Gas leaves a rotary vane vacuum pump through pairs of 12 mm ports in the floor of an oil well, and this part is the non-return valve over one pair, opening up to 2,800 times a minute under 11 mm of warm, slightly wet oil. Measured from the midpoint between two M4 tapped holes 18 mm apart, the ports lie 26 mm forward and 9 mm to either side; the well's walls are 8 mm behind, 38 mm ahead and at least 20 mm to each side; and a stop screwed down on top is flat for 5 mm forward, then curves up at 82 mm radius to a slope of 7°. Shut, it holds up to 1.5 bar absolute against vacuum, and with three in each pump 1,800 are needed a year.

The valve must open and reseat with every puff of gas, so I make it its own spring: a flat blank of 0.3 mm stainless spring steel 301, which wet oil does not rust. At 1,800 a year a laser does without a blanking tool, and tumbling removes burrs that would hold the flap off its seat.

Two fingers, each 16 mm wide and 25 mm long, cover the ports with at least 2 mm of lap. The 2 mm slit between them lets one finger seal when dirt lies under the other. Its inner corners have 0.9 mm radii, because they lie where the steel bends and a sharp corner would start a crack.

Against the stop the bending stress is 193,000 × 0.15 / 82 = 350 MPa. Strip of 0.5 mm would see 590 MPa on the same curve, at every beat. Shut, each finger carries 0.15 × 113 = 17 N over its port.

The model, in OpenSCAD:

```openscad
// Exhaust flap. x points forward from the root of the slit, 10 mm ahead of the midpoint between the screw holes.

$fn = 96;

CLEAR = 4.5; // M4
FINGERS = [-9, 9];
FLAP_T = 0.3;
FLAP_W = 34;
FLAP_HEEL = 16;
FLAP_L = 25;
FLAP_SCREW = -10;
eps = 0.01;

function unit(v) = v / norm(v);

// Arc from edge to edge of the square corner p, between its neighbours a and b.
function rounded(a, p, b, r) =
    let (u = unit(a - p), v = unit(b - p), steps = $fn / 4)
    [for (i = [0 : steps])
        let (t = 90 * i / steps)
        p + r * (u + v - v * cos(t) - u * sin(t))];

// A polygon of square (u, v) corners; the third number rounds that corner.
module outline(corners) {
    n = len(corners);
    xy = [for (c = corners) [c[0], c[1]]];
    polygon([
        for (i = [0 : n - 1])
            each rounded(xy[(i + n - 1) % n], xy[i], xy[(i + 1) % n], corners[i][2])
    ]);
}

function flap_edge() =
    let (half = [
        [-FLAP_HEEL, -FLAP_W / 2, 2],
        [FLAP_L, -FLAP_W / 2, 7],
        [FLAP_L, -1, 7],
        [0, -1, 0.9]
    ])
    concat(half, [for (i = [3 : -1 : 0]) [half[i][0], -half[i][1], half[i][2]]]);

module flap() {
    difference() {
        linear_extrude(FLAP_T)
            outline(flap_edge());
        for (y = FINGERS)
            translate([FLAP_SCREW, y, -eps])
                cylinder(d = CLEAR, h = FLAP_T + 2 * eps);
    }
}

flap();
```
